The gantry of a small router rides on two shafts, with one block on each. Datum: the shaft's axis at the block's middle; x across, y along the shaft, z up.

- Holds two ball bushes, 16 x 28 x 37 mm, end to end on the axis. They must not creep along it.
- Carries a plate whose underside is at z 20 and which is 95 mm long. The plate has holes for M4 screws at x ±14.5, y ±28.
- On one side of the machine the block also squares the gantry, by two 4 mm dowels at x 14.5, y ±36. The same part is used on both sides.
- Load: up to 570 N on one bush, up or down.
- Room: 25 mm below the axis, 30 mm to each side.
- Wood dust and chips; 1,600 made yearly.

Both bushes must share one line, so one 28 mm H7 bore goes right through. The section is constant along the shaft, which suits an extrusion in 6063 with a 25 mm core hole left for boring.

Circlip grooves at 37.1 mm each side of the middle trap the pair with 0.1 mm of play at each end. At 84 mm long, the block keeps 3.6 mm of metal beyond each groove.

Outside, it is 38 mm wide with a round underside, so 5 mm of wall surrounds the bore. Only 6 mm lies above the bore's crown, too little for a good M4 thread. At x ±14.5 there is room beside the crown for 9.5 mm of thread.

The dowel holes are reamed in every block and left empty where the block only follows its shaft.

CAD program (build123d, mm):

```python
"""Bearing block."""

import math
from collections import namedtuple
from build123d import *

PITCH = {3: 0.5, 4: 0.7, 5: 0.8, 6: 1, 8: 1.25}  # ISO coarse threads
TAP_DRILL = {3: 2.5, 4: 3.3, 5: 4.2, 6: 5, 8: 6.8}
Bush = namedtuple("Bush", "bore d length span groove")
LM16UU = Bush(16, 28, 37, 26.5, 1.6)
BUSH_PLAY = 0.1
BORE_CLIP_GROOVE = 29.4
BORE_CLIP_SLOT = 1.3
DOWEL_D = 4
DOWEL_L = 10
DOWEL_PRESS = 0.02
LEAD_IN = 0.5  # chamfer at the mouth of each seat
DRILL_POINT = 140
CORE_STOCK = 3  # an extruded hole is this much under the bore that is cut in it
REAM_STOCK, REAM_ROOM = 0.2, 0.6  # a reamer's hole is drilled this much smaller, and if blind this much deeper
Y_SHAFT_Z = 45
CROSS_Z = 65
BLOCK_W, BLOCK_L, BLOCK_BOLT_X, BLOCK_BOLT_Y, BLOCK_DOWEL_Y = 38, 84, 14.5, 28, 36
UP = (0, 0, 1)
DOWN = (0, 0, -1)
REAR = (0, 1, 0)
FRONT = (0, -1, 0)
ON_FLOOR = (Align.CENTER, Align.CENTER, Align.MIN)


def at(point, axis=UP, x_dir=None):
    """A place whose z runs along axis."""
    return Location(Plane(origin=point, x_dir=x_dir, z_dir=axis))


def turned(*points):
    """The half section of a turned piece about z, from (diameter, z) pairs."""
    with BuildSketch(Plane.XZ) as half:
        Polygon(*[(d / 2, z) for d, z in points], align=None)
    return half.sketch


Holes = namedtuple("Holes", "kind d depth at along through thread", defaults=(False, 0))


def tapped(m, screw_in, points, along):
    """A blind thread for a screw that goes in by screw_in."""
    thread = math.ceil(2 * (screw_in + 1.5 * PITCH[m])) / 2
    return Holes("tap", m, math.ceil(2 * (thread + 1.7 * PITCH[m])) / 2, points, along, False, thread)


def bored(d, depth, points, along):
    """An extruded hole, bored through to size, with a lead-in."""
    return Holes("bore", d, depth, points, along, True)


def dowelled(points, along):
    """A dowel is pressed in by half its length."""
    return Holes("ream", DOWEL_D - DOWEL_PRESS, DOWEL_L / 2, points, along)


def cut_holes(table):
    for h in table:
        if h.kind == "countersink":
            wall = [(h.d, 0), (0, h.depth)]
        elif h.kind == "tap" and not h.through:
            core = TAP_DRILL[h.d]
            point = core / 2 / math.tan(math.radians(DRILL_POINT / 2))
            wall = [(h.d, 0), (h.d, h.thread), (core, h.thread), (core, h.depth), (0, h.depth + point)]
        elif h.kind == "drill" and not h.through:
            wall = [(h.d, 0), (h.d, h.depth), (0, h.depth + h.d / 2 / math.tan(math.radians(DRILL_POINT / 2)))]
        elif h.kind == "ream" and not h.through:
            core, floor = round(h.d - REAM_STOCK, 1), h.depth + REAM_ROOM
            point = core / 2 / math.tan(math.radians(DRILL_POINT / 2))
            wall = [(h.d + 2 * LEAD_IN, 0), (h.d, LEAD_IN), (h.d, h.depth), (core, h.depth), (core, floor), (0, floor + point)]
        elif h.kind in ("seat", "bore", "ream"):
            wall = [(h.d + 2 * LEAD_IN, 0), (h.d, LEAD_IN), (h.d, h.depth), (0, h.depth)]
        else:
            wall = [(h.d, 0), (h.d, h.depth), (0, h.depth)]
        tool = Solid.revolve(turned((0, 0), *wall).face(), 360, Axis.Z)
        with Locations(*[at(p, h.along) for p in h.at]):
            add(tool, mode=Mode.SUBTRACT)


BLOCK_TOP = CROSS_Z - Y_SHAFT_Z
BLOCK_BOLTS = [(u * BLOCK_BOLT_X, v * BLOCK_BOLT_Y) for u in (-1, 1) for v in (-1, 1)]
BLOCK_DOWELS = [(BLOCK_BOLT_X, v * BLOCK_DOWEL_Y) for v in (-1, 1)]  # the right block squares the gantry; the left follows its shaft
BLOCK_HOLES = [
    bored(LM16UU.d, BLOCK_L, [(0, -BLOCK_L / 2, 0)], REAR),
    tapped(4, 8, [(x, y, BLOCK_TOP) for x, y in BLOCK_BOLTS], DOWN),
    dowelled([(x, y, BLOCK_TOP) for x, y in BLOCK_DOWELS], DOWN),
]
BLOCK_GROOVE_Y = LM16UU.length + BUSH_PLAY  # inner flank of each circlip groove


def bearing_block_profile():
    with BuildSketch(Plane.XZ) as profile:
        Circle(BLOCK_W / 2)
        Rectangle(BLOCK_W, BLOCK_TOP, align=(Align.CENTER, Align.MIN))
        Circle((LM16UU.d - CORE_STOCK) / 2, mode=Mode.SUBTRACT)
    return profile.sketch


with BuildPart() as block:
    extrude(bearing_block_profile(), amount=BLOCK_L / 2, both=True)
    cut_holes(BLOCK_HOLES)
    with Locations(at((0, BLOCK_GROOVE_Y, 0), REAR), at((0, -BLOCK_GROOVE_Y, 0), FRONT)):
        Cylinder(BORE_CLIP_GROOVE / 2, BORE_CLIP_SLOT, align=ON_FLOOR, mode=Mode.SUBTRACT)

result = block.part
```
